- Closes a service opening in the end wall of a mobile robot's chassis. Heights count from the floor, widths from the middle.
- The opening is 136 mm wide from 103 to 213 mm high, then 112 mm wide up to the wall's top edge at 231.5 mm.
- The wall has four M4 threads, 64 mm to each side, at heights of 95 and 223 mm.
- Behind the rear opening stand 7.5 kg of batteries, 4 mm inside the wall's outer face. A foam pad 6 mm thick on the door must keep them pressed forwards; if the robot lies on its back they load the door with 75 N.
- An outer frame stands in front, its inner edge 16 mm from the wall. The door leaves through a window there, 146 mm wide and from 60 to 212 mm high.
- Dry indoor use; students open it.
- 10 a year.

The way out sets the size. A plate 144 mm wide passes the 146 mm window. At 142 mm high it reaches from 88 to 230 mm, which leaves only the opening's top 1.5 mm uncovered. Once it's lowered 22 mm it spans 66 to 208 mm and clears the window.

Stiffness sets the thickness, since the pad is squeezed by only 2 mm. With 75 N in the middle of the 128 mm between screws, 3.04 mm aluminium bends 75 x 128³/(48 x 70,000 x 332) = 0.14 mm. Half the thickness would bend eight times as far, 1.1 mm, and lose over half of the squeeze.

So it's a flat plate of 5052, cut by laser and powder coated, without folds that could catch in the window. Four 4.5 mm holes on a 128 mm square take the M4 screws with play. The corners are rounded to 5 mm for the hands that draw it out.

The part in CadQuery (millimetres):

```python
"""Door. The origin is the plate's middle, 159 mm above the floor; y points up, and z = 0 lies against the wall."""

import cadquery as cq

SIDES = (1, -1)
PLATE = 3.04
CLEAR = {3: 3.4, 4: 4.5, 5: 5.5, 6: 6.6}  # ISO 273, medium
CORNER_R = 5
DOOR = (144, 142)
DOOR_SCREWS = (128, 128)


def grid(width, length, x=0, y=0):
    """Four corners of a hole pattern."""
    return [(x + i * width / 2, y + j * length / 2) for i in SIDES for j in SIDES]


# the batteries come out at the rear, motors and driver in front
door = (
    cq.Workplane("XY")
    .box(*DOOR, PLATE, centered=(True, True, False))
    .edges("|Z")
    .fillet(CORNER_R)
    .faces(">Z")
    .workplane(origin=(0, 0, PLATE))
    .pushPoints(grid(*DOOR_SCREWS))
    .hole(CLEAR[4])
)

result = door
```
